Needed 30,000 times a year: the right half of the chassis in a table tennis launcher, closing a ball channel on the plane x = 0. Measure x to the right, y to the rear and z up from the pivot at the base plate's underside.

Balls of up to 40.6 mm fall through the deck, top at z = 148, at y = 49 and roll out forwards with their centres at z = 76. The left half offers four screw bosses, 6.3 mm across and standing 1.5 mm past the split, at y/z -55/136, 10/133, 52/70 and -20/26, for 2.9 × 9.5 mm screws driven from the right. A circuit board of 64 × 58 mm, with holes 56 × 50 mm apart, stands upright with its back at x = 31.5, centred at y = 26, z = 82. Two 35 mm wheels, 16 mm wide, turn at y/z -42/41 and -32/113; with the front cover off, a finger must reach them from this side.

The floor's top lies at z = 16, and two 2.9 × 9.5 mm screws come up through it into this half at x = 25.5, y = -4 and 44. Two more hold the rear cover against y = 64, at x = 25.5, z = 30 and 97. The front cover snaps into the deck's front edge at x = 0, and its ledge rests in the web's front edge. A hopper horn locks on the deck by four hooks, 70.5 mm from the z axis, that drop in at 49° from the x axis and every 90° on, then turn 10° clockwise. Four pairs of motor leads, each wire 1.2 mm thick, cross the web at y = 58.5, z = 46.

The channel, the board and the finger all meet on one upright web, so I put that web at x = 22 to 24 and mould it in ABS with half the deck and half the chute. The open side of the chute faces the split and releases straight.

Below z = 110 the web's front edge is cut back to y = -26. Nearly the whole of the lower wheel and part of the upper one then lie in front of it, within a finger's reach.

The left bosses end 20.5 mm inside the web, and the screws are only 9.5 mm long. Four tubes therefore lead each screw down to a 2 mm seat at x = 3.5, which leaves 7.5 mm of thread in the boss. A shallow 6.5 mm counterbore at the split takes the boss's end and lines up the halves.

Four posts, 7.5 mm high, hold the board off the web. Pins in the mould form the tubes and the posts' screw holes. Bosses on the web's outer face take the screws of the floor and the rear cover. Their holes run across the mould's opening, as do the hooks' slots in the deck, so slides must form them from below, behind and above. The notches for the leads and the front cover's ledge go straight through the web and need none.

The part in CadQuery (millimetres):

```python
"""Right frame. Carries the main board; its web is cut back so that a finger reaches the wheels."""

import math
import cadquery as cq

WALL = 2
DRAFT = 0.7
PLAY = 0.3
BOSS_D = 6.5
CASE_SCREW = (2.9, 9.5)
PILOT_D = {2.2: 1.7, 2.9: 2.3, 3.5: 2.8}
CLEAR_D = {2.2: 2.4, 2.9: 3.2}
WELL_D, WELL_BOSS_D = 6.2, 9.6  # counterbore for a case screw's head, and the tube round it
NECK_R = 79
HOOK_R = 70.5
HOOK_T = 2
BARB = 2
SLOT_HALF = 5  # half the angle of a slot's wide part
TWIST = 10
DECK_ENTRY = 49  # where the hooks go in
DETENT, DETENT_ROOM = 0.6, 0.8  # the pip's height, and the room that a hook has to spring past it
DECK_Z = 148
TAB_W = 20
CATCH = 0.9
TOP_TAB_END, TOP_CATCH_Y = -59.5, -63.5
BRIDGE_W, BRIDGE_Y = 28, (-71, -57)
LEDGE = (8, 1.8)
TOP_LEDGE_Y, TOP_LEDGE_Z = -57.5, 143
DECK_T = 2.3  # at the webs; the underside rises from there by the draft
RING_R, RING_H = 59, 2.5
ENTRY_Y, ENTRY_CORNER, ENTRY_LEAD = 49, 8, 1.5  # the entry hole is as wide as the chute
WEB_X = 22
WEB_OUT = WEB_X + WALL
WEB_FRONT_Y, WEB_CUT_Y, WEB_REAR_Y = -61, -26, 64
CHUTE_R, CHUTE_W, CHUTE_T = 70, 44, 1.6
CHUTE_AT = (ENTRY_Y - CHUTE_R, DECK_Z)  # centre of the chute's quarter circle
GUIDE_H = 1  # narrows the chute to 42 before the wheels
TIES = [(-55, 136), (10, 133), (52, 70), (-20, 26)]
TIE_SPIGOT = 1.5
FOOT_X, FOOT_Y, FOOT_H = 25.5, (-4, 44), 10
REAR_SCREW_Z = (30, 97)
KEY_Y, KEY_H = 12, 3
WIRE_D, WIRE_GRIP = 1.2, 1  # the insulation, and the slits that hold it
WIRE_NOTCH_AT, WIRE_NOTCH = (58.5, 46), (8, 3)  # the leads cross the webs in notches that open to the rear
FLOOR_Z = 14
FLOOR_TOP = FLOOR_Z + WALL
MAIN_AT = (26, 82)
MAIN_POST_H = 7.5
MAIN_HOLES = [(u, v) for u in (-28, 28) for v in (-25, 25)]


def lean(length):
    """How far a drafted face leans in over this length."""
    return length * math.tan(math.radians(DRAFT))


def post(at, way, d, length):
    """A drafted boss or pocket."""
    return cq.Solid.makeCone(d / 2, d / 2 - lean(length), length, cq.Vector(*at), cq.Vector(*way))


def bore(at, way, d, depth):
    return cq.Solid.makeCylinder(d / 2, depth, cq.Vector(*at), cq.Vector(*way))


def pilot(at, way, screw, depth):
    """The hole that a tapping screw forms its thread in, with a lead-in."""
    d = PILOT_D[screw[0]]
    lead = cq.Solid.makeCone(d / 2 + 0.3, d / 2, 0.4, cq.Vector(*at), cq.Vector(*way))
    return cq.Workplane(obj=bore(at, way, d, depth)).union(lead)


def rib(plane, offset, at, size, height):
    """A drafted block that stands on a plane; a negative height stands it on the plane's back."""
    return cq.Workplane(plane).workplane(offset=offset).moveTo(*at).rect(*size).extrude(height, taper=DRAFT)


def sector(plane, inner, outer, start, end, inset=0):
    """Part of a ring, between two angles, with all its sides drawn in by the inset."""
    inner, outer = inner + inset, outer - inset

    def at(r, angle, side=0):
        a = math.radians(angle) + side * math.asin(inset / r)
        return r * math.cos(a), r * math.sin(a)

    middle = (start + end) / 2
    return (
        plane.moveTo(*at(inner, start, 1))
        .lineTo(*at(outer, start, 1))
        .threePointArc(at(outer, middle), at(outer, end, -1))
        .lineTo(*at(inner, end, -1))
        .threePointArc(at(inner, middle), at(inner, start, 1))
        .close()
    )


def lock_slots(entry, way, depth):
    """Four slots for a horn's hooks: wide where they enter, then narrow, with a pip that the hook clicks past."""
    inner, narrow, wide = HOOK_R - PLAY, HOOK_R + HOOK_T + DETENT_ROOM, HOOK_R + HOOK_T + BARB + 2 * PLAY
    locked = entry + way * TWIST
    top = (0, 0, DECK_Z)
    slots = cq.Workplane("XY", origin=top)
    for turn in range(0, 360, 90):
        mouth = sector(cq.Workplane("XY", origin=top), inner, wide, turn + entry - SLOT_HALF, turn + entry + SLOT_HALF)
        run = sector(cq.Workplane("XY", origin=top), inner, narrow, *sorted((turn + entry, turn + locked + way * (SLOT_HALF - 0.5))))
        slots = slots.add(mouth.extrude(-depth).union(run.extrude(-depth)))
    slots = slots.combine()
    pips = (
        cq.Workplane("XY", origin=top)
        .polarArray(inner + DETENT - 1, locked - way * SLOT_HALF, 360, 4)
        .circle(1)
        .extrude(-depth)
    )
    return slots.cut(pips)


def under_deck():
    """The room below the deck's right half, whose underside rises from the web by the draft."""
    root, far = DECK_Z - DECK_T, 2 * NECK_R
    return (
        cq.Workplane("XZ")
        .polyline([(-1, 0), (far, 0), (far, root + lean(far - WEB_OUT)), (WEB_OUT, root), (WEB_X, root), (0, root + lean(WEB_X)), (-1, root + lean(WEB_X))])
        .close()
        .extrude(far, both=True)
    )


def latch_tunnel():
    """The right half of the notch and tunnel in which the front shell's top tab catches."""
    lip, groove, floor, end = DECK_Z + 0.1, DECK_Z + CATCH + 0.35, DECK_Z - 2 * DECK_T, TOP_TAB_END + 0.7

    def passage(front, top):
        size = (end - front, top - floor)
        return rib("YZ", 0, ((front + end) / 2, (floor + top) / 2), size, BRIDGE_W / 2 - 1.6)

    cheek = (  # cheek that guides the tab
        cq.Workplane(origin=(TAB_W / 2 + PLAY, BRIDGE_Y[0] + 1.6 - BRIDGE_W, DECK_Z))
        .box(BRIDGE_W, BRIDGE_W, BRIDGE_W, centered=(False, False, True))
    )
    return passage(-NECK_R - 2, lip + 0.1).union(passage(TOP_CATCH_Y - 0.15, groove + 0.1)).cut(cheek)


def entry_hole():
    """The chute's mouth in the deck, with a lead-in all round."""
    rows = [(DECK_Z - DECK_T, 0), (DECK_Z - ENTRY_LEAD, 0), (DECK_Z, ENTRY_LEAD), (DECK_Z + 2 * RING_H, ENTRY_LEAD + PLAY)]
    outlines = [
        cq.Sketch()
        .rect(2 * (WEB_X + grow), CHUTE_W + 2 * grow)
        .vertices()
        .fillet(ENTRY_CORNER + grow)
        .moved(cq.Location(cq.Vector(0, ENTRY_Y, z)))
        for z, grow in rows
    ]
    return cq.Workplane().placeSketch(*outlines).loft(ruled=True)


def half_deck():
    """The deck on the right of the seam, with its raised ring and the bridge over the latch."""
    top = (0, 0, DECK_Z)
    rear = (
        cq.Workplane("XY", origin=top)
        .moveTo(NECK_R, 0)
        .threePointArc((0, NECK_R), (-NECK_R, 0))
        .close()
        .extrude(-2 * DECK_T)
    )
    ring = (  # raised ring
        cq.Workplane("XZ")
        .polyline([(RING_R - WALL, DECK_Z), (RING_R, DECK_Z), (RING_R - 0.2, DECK_Z + RING_H), (RING_R - WALL + 0.2, DECK_Z + RING_H)])
        .close()
        .revolve(360, (0, 0, 0), (0, 1, 0))
    )
    right = cq.Workplane().box(2 * NECK_R, 4 * NECK_R, 2 * DECK_Z, centered=(False, True, False))
    return (
        cq.Workplane("XY", origin=top)
        .circle(NECK_R - WALL - PLAY)  # the front shell's rim stands round the front half
        .extrude(-2 * DECK_T)
        .union(rear)
        .union(ring)
        .union(rib("XY", DECK_Z, (0, sum(BRIDGE_Y) / 2), (BRIDGE_W, BRIDGE_Y[1] - BRIDGE_Y[0]), RING_H))
        .intersect(right)
        .cut(under_deck())
        .cut(latch_tunnel())
    )


def chute_wall(inner, outer, start, end):
    """A drafted wall of the chute, from the web to the seam."""
    root = sector(cq.Workplane("YZ", origin=(WEB_X, *CHUTE_AT)), inner, outer, start, end)
    return sector(root.workplane(offset=-WEB_X), inner, outer, start, end, lean(WEB_X)).loft(ruled=True)


def frame_half(front_edge):
    """What both frames share, on the right of the seam: half the deck, a web, half the chute, and the feet."""
    inner, outer = CHUTE_R - CHUTE_W / 2, CHUTE_R + CHUTE_W / 2
    rear = CHUTE_AT[0] + outer + CHUTE_T
    seat, end = TOP_LEDGE_Z - LEDGE[1] / 2 + 0.1, TOP_LEDGE_Y + 0.5  # notch for the front shell's upper ledge, with a lead-in
    web = (  # the web and all below the deck
        cq.Workplane("YZ", origin=(WEB_X, 0, 0))
        .polyline([*front_edge, (front_edge[-1][0], FLOOR_TOP), (WEB_REAR_Y, FLOOR_TOP), (WEB_REAR_Y, 104), (rear - 1.7, 126), (rear - 0.25, 139), (rear + 0.1, DECK_Z - 1)])
        .close()
        .extrude(WALL)
        # the leads click in through a slit with a flared mouth
        .moveTo(*WIRE_NOTCH_AT)
        .slot2D(*WIRE_NOTCH)
        .cutBlind(WALL)
        .moveTo(*WIRE_NOTCH_AT)
        .rect(WIRE_NOTCH[0], WIRE_GRIP, centered=(False, True))
        .cutBlind(WALL)
        .moveTo(WEB_REAR_Y, WIRE_NOTCH_AT[1])
        .polygon(4, 2 * WIRE_D)
        .cutBlind(WALL)
        .moveTo(KEY_Y, FLOOR_TOP)
        .rect(WALL + PLAY, 2 * (KEY_H + PLAY))
        .cutBlind(WALL)
        .polyline([(WEB_FRONT_Y, seat - 0.8), (WEB_FRONT_Y + 1.2, seat), (end, seat), (end, seat + WALL), (WEB_FRONT_Y, seat + WALL + 0.3)])
        .close()
        .cutBlind(WALL)
    )
    guide = sector(cq.Workplane("YZ", origin=(WEB_X, *CHUTE_AT)), CHUTE_R - 0.7, CHUTE_R + 0.7, 270, 320).extrude(-GUIDE_H)
    low, high = TIES[-1][1] + 4, CHUTE_AT[1] - outer - 0.5  # a baffle keeps dust from the wheels off the sweep motor
    frame = (
        half_deck()
        .union(web)
        .union(chute_wall(outer, outer + CHUTE_T, 270, 359.3))  # the wall that the ball rolls on
        .union(chute_wall(inner - WALL, inner, 295, 358.7))
        .union(guide)
        .cut(entry_hole())
        .union(rib("YZ", WEB_X, (CHUTE_AT[0] + 1.2, (low + high) / 2), (1.8, high - low), -WEB_X))
    )
    reach = FOOT_X + BOSS_D / 2 - WEB_OUT
    for y in FOOT_Y:
        frame = frame.union(rib("YZ", WEB_OUT, (y, FLOOR_TOP), (BOSS_D, 2 * FOOT_H), reach))
        frame = frame.cut(pilot((FOOT_X, y, FLOOR_TOP), (0, 0, 1), CASE_SCREW, FOOT_H - 1.7))
    for z in REAR_SCREW_Z:
        behind = cq.Workplane(origin=(WEB_OUT, WEB_REAR_Y, z)).box(reach, FOOT_H, BOSS_D, centered=(False, False, True))
        frame = frame.union(rib("YZ", WEB_OUT, (WEB_REAR_Y, z), (2 * FOOT_H, BOSS_D), reach).cut(behind))
        frame = frame.cut(pilot((FOOT_X, WEB_REAR_Y, z), (0, -1, 0), CASE_SCREW, FOOT_H - 1.7))
    return frame.cut(cq.Workplane().box(4 * NECK_R, 4 * NECK_R, FLOOR_TOP, centered=(True, True, False)))


frame = frame_half([(WEB_FRONT_Y, DECK_Z - 1), (WEB_FRONT_Y, 128), (WEB_CUT_Y, 110)])
frame = frame.cut(lock_slots(DECK_ENTRY, -1, DECK_T + 0.1))
for y, z in TIES:  # tubes for the screws that tie the frames together
    frame = (
        frame.union(cq.Workplane(obj=post((WEB_X, y, z), (-1, 0, 0), WELL_BOSS_D + 0.5, WEB_X)))
        .cut(cq.Workplane(obj=post((WEB_OUT, y, z), (-1, 0, 0), WELL_D + 0.5, WEB_OUT - TIE_SPIGOT - WALL)))
        .cut(cq.Workplane(obj=bore((0, y, z), (1, 0, 0), BOSS_D, TIE_SPIGOT)))
        .cut(cq.Workplane(obj=bore((0, y, z), (1, 0, 0), CLEAR_D[CASE_SCREW[0]], TIE_SPIGOT + WALL)))
    )
for u, v in MAIN_HOLES:
    y, z = MAIN_AT[0] + u, MAIN_AT[1] + v
    frame = frame.union(cq.Workplane(obj=post((WEB_OUT, y, z), (1, 0, 0), BOSS_D - 0.5, MAIN_POST_H)))
    frame = frame.cut(pilot((WEB_OUT + MAIN_POST_H, y, z), (-1, 0, 0), CASE_SCREW, MAIN_POST_H + 0.9))

result = frame
```
